This piece carries a drive wheel and its reducer up and down on two upright rods. Datum: the wheel's axle, at the reducer's face.

- Reducer: 40 mm pilot, four M5 threads on a 52 mm circle. The wheel's spindle has the same pilot and circle, and seats 32 mm outward.
- Rods: 20 mm, 55 mm either side of the axle and 16 mm outward. Each has two sealed ball bearings, 20 × 32 × 42 mm, their middles 85 mm apart, and a 43 mm spacer tube between them.
- Travel: 15 mm each way between a floor 17.5 mm below the axle and a bridge 151.5 mm above it. Allow 4 mm rubber stops at both ends and a 2 mm bearing cap on top, with two M3 screws at 14.5 mm each way from the rod.
- The floor has a 72 mm wide opening under the axle. Posts stand 78 mm either side.
- Spring seat: underside 35.5 mm above the axle, spigot 12 × 4 mm.
- Motor-lead clamp: two M3, 31 mm apart, 65.5 mm up, inside the rear rod.
- Tyre: 610 N upward and 490 N of grip, forwards or sideways, 66 mm outside the rods and 62.5 mm below the axle.
- 600 a year, the same piece left and right.

At worst the tyre's load and its sideways grip add up on each lower bearing: (610 × 66 + 490 × 172)/(2 × 85) = 733 N, where 172 mm is the height from the ground to the upper bearing's middle. That calls for two long, true bores in one stiff piece, so I mill a U from 6061 bar, 150 × 50 mm. The bar's 150 mm width stays as supplied and clears the posts by 3 mm a side.

Two 40 mm square columns hold the bearings, with 4 mm of wall beside each bore. Each 32 mm bore is 127 mm deep and ends at a 2 mm lip that keeps the lower bearing in. A boring head finishes these bores and the 40 mm pilot bore, which locates reducer and spindle from opposite faces.

Between the columns the metal is 32 mm thick, as the spindle's seat asks. It rounds down below the axle through the floor's opening. Its top forms a 70 mm wide saddle for the spring, with a 12 mm hole for the seat. Both columns have the lead clamp's threads, so one piece serves either side.

The model, in CadQuery:

```python
"""Carrier. Runs on two rods, with a ball bushing at each end of either column; the reducer is piloted in its inner face, the spindle in its outer.

x runs along the vehicle, y up from the axle and z outward from the reducer's face. Heights among the constants count from the ground, 62.5 below the axle.
"""

import math
import cadquery as cq

SKIN = 2
PLATE = 6
PITCH = {2.5: 0.45, 3: 0.5, 4: 0.7, 5: 0.8, 6: 1, 8: 1.25, 10: 1.5}
CLEAR = {2.5: 2.9, 3: 3.4, 4: 4.5, 5: 5.5, 6: 6.6, 8: 9}
LEAD_IN = 0.5
CLEARANCE = 39
BED = CLEARANCE + PLATE
POST_TOP = 214
WHEEL_D = 125
AXLE_Z = WHEEL_D / 2
SPRING_TRAVEL = 15
CARRIER_THICK = 32
CARRIER_LOBE = 33
CARRIER_FILLET = 8.5
CARRIER_BOTTOM, SADDLE_Z, COLUMN = 64, 98, 40  # a square column on each rod, and the spring on the saddle between them
COLUMN_PROUD = (COLUMN - CARRIER_THICK) / 2
ROD_D = 20
ROD_X = 55
REBOUND_RING = (ROD_D + 0.4, 30, CARRIER_BOTTOM - SPRING_TRAVEL - BED)  # under and over each column
CARRIER_TOP = POST_TOP - SPRING_TRAVEL - REBOUND_RING[2] - SKIN
BUSH, BUSH_LIP, BUSH_LIP_BORE = (ROD_D, 32, 42), 2, 22  # LM20UU, one at each end of a column
BUSH_ZS = (CARRIER_BOTTOM + BUSH_LIP, CARRIER_TOP - BUSH[2])
BUSH_CAP_SCREWS, CARRIER_TAP = [(-14.5, -14.5), (14.5, 14.5)], 7.5
SPRING_SEAT_SPIGOT = (12, 4)
REDUCER_PILOT = 40
REDUCER_PCD = 52
LEAD_CLAMP_SCREWS = (-15.5, 15.5)
LEAD_CLAMP_SCREW_Z = 128
X = (1, 0, 0)
Y = (0, 1, 0)


def facing(origin, out, x_dir):
    return cq.Workplane(cq.Plane(origin=origin, xDir=x_dir, normal=out))


def tapped_holes(part, face, points, d, depth):
    """Blind threads, drilled three pitches deeper."""
    return (
        part.copyWorkplane(face)
        .pushPoints(points)
        .hole(d, depth)
        .copyWorkplane(face)
        .pushPoints(points)
        .hole(d - PITCH[d], depth + 3 * PITCH[d])
    )


COLUMNS = [(-ROD_X, 0), (ROD_X, 0)]
OUTER_FACE = cq.Workplane("XY", origin=(0, 0, CARRIER_THICK))
COLUMN_TOPS = facing((0, CARRIER_TOP - AXLE_Z, CARRIER_THICK / 2), Y, X)
SADDLE = facing((0, SADDLE_Z - AXLE_Z, CARRIER_THICK / 2), Y, X)
LEAD_CLAMP_FACE = facing((0, LEAD_CLAMP_SCREW_Z - AXLE_Z, -COLUMN_PROUD), (0, 0, -1), X)
SADDLE_WIDTH, CARRIER_WIDTH = 2 * ROD_X - COLUMN, 2 * ROD_X + COLUMN
BUSH_CAP_HOLES = [(column + x, y) for column, _ in COLUMNS for x, y in BUSH_CAP_SCREWS]
LEAD_CLAMP_HOLES = [(column + x, 0) for column, _ in COLUMNS for x in LEAD_CLAMP_SCREWS]


def carrier_outline():
    bottom, saddle, top = (z - AXLE_Z for z in (CARRIER_BOTTOM, SADDLE_Z, CARRIER_TOP))
    lobe_x = math.sqrt(CARRIER_LOBE**2 - bottom**2)
    return (
        cq.Workplane("XY", origin=(0, 0, -COLUMN_PROUD))
        .moveTo(-CARRIER_WIDTH / 2, bottom)
        .lineTo(-lobe_x, bottom)
        .threePointArc((0, -CARRIER_LOBE), (lobe_x, bottom))
        .lineTo(CARRIER_WIDTH / 2, bottom)
        .lineTo(CARRIER_WIDTH / 2, top)
        .lineTo(SADDLE_WIDTH / 2, top)
        .lineTo(SADDLE_WIDTH / 2, saddle)
        .lineTo(-SADDLE_WIDTH / 2, saddle)
        .lineTo(-SADDLE_WIDTH / 2, top)
        .lineTo(-CARRIER_WIDTH / 2, top)
        .close()
    )


carrier = (
    carrier_outline()
    .extrude(COLUMN)
    .edges("|Z")
    .edges(cq.selectors.BoxSelector((-ROD_X, 0, -COLUMN), (ROD_X, SADDLE_Z - AXLE_Z + 1, COLUMN)))
    .fillet(CARRIER_FILLET)
)
for z in (-COLUMN_PROUD, CARRIER_THICK):
    carrier = carrier.cut(
        cq.Workplane("XY", origin=(0, 0, z)).rect(SADDLE_WIDTH, 2 * CARRIER_TOP).extrude(COLUMN_PROUD)
    )

carrier = (
    carrier.copyWorkplane(OUTER_FACE)
    .hole(REDUCER_PILOT)
    .copyWorkplane(COLUMN_TOPS)
    .pushPoints(COLUMNS)
    .hole(BUSH_LIP_BORE)
    .edges("%CIRCLE")
    .filter(lambda e: e.IsClosed())
    .chamfer(LEAD_IN)
)
carrier = (
    carrier.copyWorkplane(SADDLE)
    .hole(SPRING_SEAT_SPIGOT[0], SPRING_SEAT_SPIGOT[1] + 1)
    .copyWorkplane(COLUMN_TOPS)
    .pushPoints(COLUMNS)
    .cskHole(BUSH[1], BUSH[1] + 2 * LEAD_IN, 90, depth=CARRIER_TOP - BUSH_ZS[0])
    .copyWorkplane(OUTER_FACE)
    .polarArray(REDUCER_PCD / 2, 45, 360, 4)
    .hole(CLEAR[5])
)
carrier = tapped_holes(carrier, COLUMN_TOPS, BUSH_CAP_HOLES, 3, CARRIER_TAP)
carrier = tapped_holes(carrier, LEAD_CLAMP_FACE, LEAD_CLAMP_HOLES, 3, CARRIER_TAP)

result = carrier
```
